- Sprung pin in an indoor switch box. It pushes the unlatched door out by 8 mm, and keeps the switch from being turned on while the door is open.
- Depths run back from the box's front face.
- It slides in 10.4 mm holes in two steel plates, at depths 0 to 2 and 66 to 70 mm.
- Door: its inner face is 10.5 mm in front of the box when shut.
- Spring: 10.8 mm bore, 13 mm outside, resting on the front of the rear plate. It is 22 mm long with the door shut and pushes with about 20 N.
- Lock plate: turns with the handle at depths 22 to 34 mm, its rim 5.7 mm from the pin's axis. It must pass while the door is within 2 mm of shut, and be blocked when the door is open.
- A blocked handle presses sideways with 1.3 kN (300 N × 257 mm / 59 mm).
- A post ends 11 mm below the axis.
- 1,500 a year.

One collar on a 10 mm pin does two jobs: the spring pushes on its back, and its rim bars the lock plate. The pin is turned from both ends out of 19 mm free-cutting steel bar and zinc plated, with the collar in one piece because it takes 1.3 kN.

With the door shut, the collar lies at 36 to 44 mm, 2 mm behind the lock plate. With the door open it has moved 8 mm forward and overlaps the plate's thickness by 6 mm. At 18 mm across it reaches 3.3 mm over the plate's rim and stays 2 mm above the post.

The load lands about 30 mm behind the front plate. At the collar's front edge the pin bends with 1.3 kN × 37/67 × 27 mm = 19 N m, or about 200 MPa, which cold-drawn bar of this steel takes.

An E-clip 8 mm behind the rear plate ends the throw. The pin is 92.5 mm long.

The part in build123d (millimetres):

```python
"""Door plunger, drawn with the door shut. z = 0 is the box's front face and z points forward, out of the box, so depths are negative.
The shut door holds its collar behind the lock plate. Once the door is unlatched, the plunger pushes it out by 8 mm."""

from build123d import *

SKIN, PROUD = 1.5, 12
KEEPER_GROOVE = (8, 1.05)
CAM_T = 8
LEVER_Y = 15
PLUNGER_D = 10
PLUNGER_TRAVEL = 8
LOCK_T, LOCK_GAP, COLLAR_D, COLLAR_LONG = 12, 2, 18, 8
SHELF_FRONT = 70
CAM_BACK = LEVER_Y - 1 + CAM_T
LOCK_BACK = CAM_BACK + LOCK_T
COLLAR_Y = LOCK_BACK + LOCK_GAP
PLUNGER_GRIP = SHELF_FRONT + PLUNGER_TRAVEL


def outline(*points, radius=0, mode=Mode.ADD):
    with BuildSketch() as shape:
        with BuildLine():
            Polyline(*points, close=True)
        make_face()
        if radius:
            fillet(shape.vertices(), radius)
    return add(shape.face() if shape.face().normal_at().Z > 0 else -shape.face(), mode=mode)


def turned(*points):
    """A solid of revolution about z, from its (radius, z) corners."""
    with BuildPart() as piece:
        with BuildSketch(Plane.XZ):
            outline(*points)
        revolve(axis=Axis.Z)
    return piece.part


def groove(d, wide, z):
    """An E-clip's groove, from z downward."""
    add(Pos(0, 0, z - wide) * tube(3 * d, d, wide), mode=Mode.SUBTRACT)


def tube(d, bore, length):
    return turned((bore / 2, 0), (d / 2, 0), (d / 2, length), (bore / 2, length))


def plunger_profile():
    r, nose, tail = PLUNGER_D / 2, PROUD - SKIN, -PLUNGER_GRIP - 4
    return [(0, tail), (r - 0.5, tail), (r, tail + 0.5), (r, -COLLAR_Y - COLLAR_LONG), (COLLAR_D / 2, -COLLAR_Y - COLLAR_LONG),
            (COLLAR_D / 2, -COLLAR_Y), (r, -COLLAR_Y), (r, nose - 2), (r - 2, nose), (0, nose)]


profile = plunger_profile()
clip = KEEPER_GROOVE
grip = PLUNGER_GRIP

with BuildPart() as stud:
    add(turned(*profile))
    groove(*clip, -grip)

result = stud.part
```
